Requirements for the body of a small servo motor, between its front flange and rear shield. Lengths in mm from the front face.

- Rear shield's face at 92; both ends enter with spigots of 51.9 diameter, 3 long
- Both ends held by M3 screws at (±25.8, ±16.2) from the axis
- An O-ring of 52 x 1 seals each end: IP65
- Stator stack, 52 diameter, bonded in from the rear between 20 and 56; 3.1 Nm peak; its heat leaves through the case
- The motor's mounting screws, heads 8.5 across, stand in front at (±24.75, ±24.75) and are turned with a key from behind
- Within a 62 mm square
- 400 a year

Every demand on the outside runs straight from end to end, which points to an extrusion. In 6063-T6 it also carries the stator's heat well.

The four corners are notched, so that the mounting screws and their key can pass along the case. The round in each notch is 4.5 mm, which leaves 0.5 mm round a seated screw head. A 5.5 mm round would clear the head by only 0.19 mm, and an extruded outline can stray by more, so some heads would foul the case. The sides bulge slightly, to 61 mm across, and leave metal round four 2.5 mm channels. These are extruded too, and only need an M3 thread, 11 mm deep, at each end.

Then the bore is machined. It is 52 mm from the rear down to 20 mm, where a ledge 0.75 mm high stops the stator at its depth. The bond has little to do: 3.1 Nm over 36 mm of bore is about 0.02 MPa of shear.

Each end has a recess 0.8 mm deep and 54.8 mm wide, which squeezes the 1 mm O-ring by a fifth. A 0.3 mm lead-in guides the spigots.

The model, in build123d:

```python
"""Z motor case."""

import math
from types import SimpleNamespace
from build123d import *

CORE = {2: 1.6, 2.5: 2.05, 3: 2.5, 4: 3.3, 5: 4.2, 6: 5, 8: 6.8}
SPIGOT_L = 3
Z_BRAKE = SimpleNamespace(d=42, length=22, pilot=26, circle=32, screw=2.5, screw_l=20, square=17, hub=21, hub_l=10, disc=37, disc_z=3, disc_t=3, press=0.035)
Z_MOTOR = SimpleNamespace(
    side=62, corner=5, flange=9, pilot=50, pilot_l=2.5, circle=70, bolt=5, shaft=14, shaft_l=30,
    flat=28.8, notch=20, notch_r=4.5, bulge=30.5, case=92, shield=29, crown=2.5, lid=42, lid_t=2, room=38,
    tie=3, tie_at=(25.8, 16.2), tie_seat=26.5,
    bore=52, stator_bore=30, tooth=4, opening=2, stack=(29, 65), head=8, seal=24, front=(15, 32, 9), front_z=6, hub=18, rear=(8, 22, 7),
    collar=19, rotor_seat=16, neck=12, eye=16, plug=7, brake=Z_BRAKE)
PORT_THREAD = 11
STATOR_LEDGE = 1.5
CASE_GLAND = 0.8
CASE_GLAND_W = 1.4
CASE_LEAD_IN = 0.3
RIGHT = (1, 0, 0)
BACK = (0, 1, 0)
DOWN = (0, 0, -1)
UP = (0, 0, 1)
SIDES = (-1, 1)


def at(point, way):
    """The place of a screw, pin or hole that enters at point and runs along way."""
    return Location(Plane(point, x_dir=BACK if way[0] else RIGHT, z_dir=-Vector(way)))


def turned(*outline):
    """A solid of revolution about z, from (diameter, z) corners."""
    corners = [(d / 2, 0, z) for k, (d, z) in enumerate(outline) if (d, z) != outline[k - 1]]
    return Solid.revolve(Face(Wire.make_polygon(corners)), 360, Axis.Z)


def bore(*steps, lead=0, point=False):
    """The room of a stepped hole, from (diameter, depth) pairs."""
    outline, above = [(0, 0), (steps[0][0] + 2 * lead, 0)], lead
    for d, depth in steps:
        outline += [(d, -above), (d, -depth)]
        above = depth
    return turned(*outline, (0, -depth - point * d / 2 / math.tan(math.radians(59))))


def holes(room, way, points):
    with Locations(*[at(point, way) for point in points]):
        add(room, mode=Mode.SUBTRACT)


def ties(motor):
    return [(i * motor.tie_at[0], k * motor.tie_at[1]) for i in SIDES for k in SIDES]


def motor_outline(m):
    with BuildSketch() as outline:
        with BuildLine():
            corners = []
            for k in range(4):
                turn = lambda x, y: Vector(x, y).rotate(Axis.Z, 90 * k)
                ThreePointArc(turn(m.flat, -m.notch), turn(m.bulge, 0), turn(m.flat, m.notch))
                FilletPolyline(turn(m.flat, m.notch), turn(m.notch, m.notch), turn(m.notch, m.flat), radius=m.notch_r)
                corners += [turn(m.flat, m.notch), turn(m.notch, m.flat)]
        make_face()
        fillet([v for v in outline.vertices() if any((Vector(v) - corner).length < 0.01 for corner in corners)], 1)
    return outline.sketch


m = Z_MOTOR

with BuildPart() as case:
    extrude(motor_outline(m), amount=m.case)
    for z, way in ((0, UP), (m.case, DOWN)):
        holes(bore((m.bore + 2 * CASE_GLAND_W, CASE_GLAND)), way, [(0, 0, z)])
    floor = m.case - CASE_GLAND
    holes(bore((m.bore, floor + m.flange - m.stack[0]), (m.bore - STATOR_LEDGE, floor), lead=CASE_LEAD_IN), DOWN, [(0, 0, floor)])
    holes(bore((m.bore, SPIGOT_L + 1 - CASE_GLAND), lead=CASE_LEAD_IN), UP, [(0, 0, CASE_GLAND)])
    holes(bore((m.tie, PORT_THREAD), (CORE[m.tie], m.case - PORT_THREAD), (m.tie, m.case)), UP, [(x, y, 0) for x, y in ties(m)])

result = case.part
```
